Softens the knock where an actuator's stop lever meets its end stops. 3,000 needed a year.

Radii are from the shaft's axis, heights from the lever's upper face.
- It sits on a steel striker that stands up from the lever: radius 8.3 to 12.1 mm, 9° to each side of its middle, corners 0.5 mm, height 5.5 mm.
- The stops are steel blocks with flat radial faces, radius 6.2 to 13.8 mm, at heights from 0.7 to 6.5 mm. Contact must come 17° from the striker's middle on both sides.
- A housing wall at radius 14.1 mm and a web at height 6.5 mm stand still around it; an 11 mm hub turns with it on the shaft.
- The load against a stop is 115 N, held for as long as the air is on.
- Grease nearby, up to 60 °C. Fitted by hand.

The stop works both ways, so rubber is needed on both flanks of the striker. A closed sleeve gives both in one moulding and can't fall off one side. It is nitrile, for the grease.

The hole is 0.2 mm smaller all round than the striker, so the sleeve is stretched on and grips without glue. The web above leaves only 1 mm, which keeps it captive.

Its flanks are radial, like those of the blocks, and meet them flat rather than at an edge. At radius 7.0 to 13.4 mm it clears the wall by 0.7 mm.

The overlap with a block is about 5.4 × 4.8 mm, but the striker backs only 3.8 mm of that width, or 2.8 mm between its rounded corners. So 115 N squeezes the rubber there with 6.3 to 8.6 MPa. That is a lot for rubber under standing load, hence the hard grade of 90 Shore A. Its life remains to be tested, and a worn sleeve can be replaced once the housing is off.

CAD program (build123d, mm):

```python
"""Bumper. A sleeve of 90 Shore A, stretched over the striker; its flanks are radial, like those of the blocks."""

from math import cos, radians, sin
from build123d import *

FRONT_EDGE = 0.5
STRIKER_IN, STRIKER_OUT, STRIKER_HALF, STRIKER_H = 8.3, 12.1, 9, 5.5
BUMPER_HALF, BUMPER_T, BUMPER_GRIP = 17, 1.3, 0.2


def polar(r, angle):
    return r * cos(radians(angle)), r * sin(radians(angle))


def sector(inner, outer, half, corner=0, about=0):
    """A piece of a ring, half degrees to each side of the angle about."""
    a, b = about - half, about + half
    with BuildSketch() as sketch:
        with BuildLine():
            Line(polar(inner, a), polar(outer, a))
            ThreePointArc(polar(outer, a), polar(outer, about), polar(outer, b))
            Line(polar(outer, b), polar(inner, b))
            ThreePointArc(polar(inner, b), polar(inner, about), polar(inner, a))
        make_face()
        if corner:
            fillet(sketch.vertices(), corner)
    return sketch.sketch


def striker_section():
    return sector(STRIKER_IN, STRIKER_OUT, STRIKER_HALF, FRONT_EDGE, 180)


def arm_section(corner=0):
    return sector(STRIKER_IN - BUMPER_T, STRIKER_OUT + BUMPER_T, BUMPER_HALF, corner, 180)


with BuildPart() as bumper:
    extrude(arm_section(FRONT_EDGE), STRIKER_H)
    with BuildSketch():
        add(striker_section())
        offset(amount=-BUMPER_GRIP)
    extrude(amount=STRIKER_H, mode=Mode.SUBTRACT)

result = bumper.part
```
